A 32 mm shaft crosses a mower at 3,200 rpm inside a square guard tube, 50 mm outside and 46 inside. This part holds one end of the tube against an 8 mm wall, square to the shaft. On the wall's other side is a flange bearing, whose four M10 bolts are on an 83 mm square about the shaft's axis and have their heads on this side. The tube is 228 mm long, weighs 0.7 kg and has no other support, so the part carries its weight and the engine's shaking. One is needed per machine, or 300 a year.

The bearing's bolts are already there, so I clamp the flange under their heads and need no fixings of its own.

It is a laser-cut square of 4 mm S235, 108 on a side with 10 mm corners. That leaves 7 mm of metal outside each 11 mm bolt hole. The tube is welded to its middle, and the bolt heads stay clear of the tube's corners for a spanner.

The centre hole is 40 mm. It gives the turning shaft 4 mm all round and still lies within the tube's 46 mm, so the weld has a full face to sit on. Even at ten times its weight the tube puts only about 8 N m on the plate.

The part in CadQuery (millimetres):

```python
"""Shaft tube flange."""

import cadquery as cq

CLEAR = {3: 3.4, 4: 4.5, 6: 6.6, 8: 9, 10: 11, 12: 13, 20: 21}  # clearance holes, by thread
UCF_A = 108
UCF_BOLTS = 83
SHAFT_FLANGE_T = 4

CROSS_D = 32

result = (
    cq.Workplane("XY")
    .box(UCF_A, UCF_A, SHAFT_FLANGE_T, centered=(True, True, False))
    .edges("|Z")
    .fillet(10)
    .faces(">Z")
    .workplane(origin=(0, 0, SHAFT_FLANGE_T))
    .hole(CROSS_D + 8)
    .faces(">Z")
    .workplane(origin=(0, 0, SHAFT_FLANGE_T))
    .rarray(UCF_BOLTS, UCF_BOLTS, 2, 2)
    .hole(CLEAR[10])
)
```
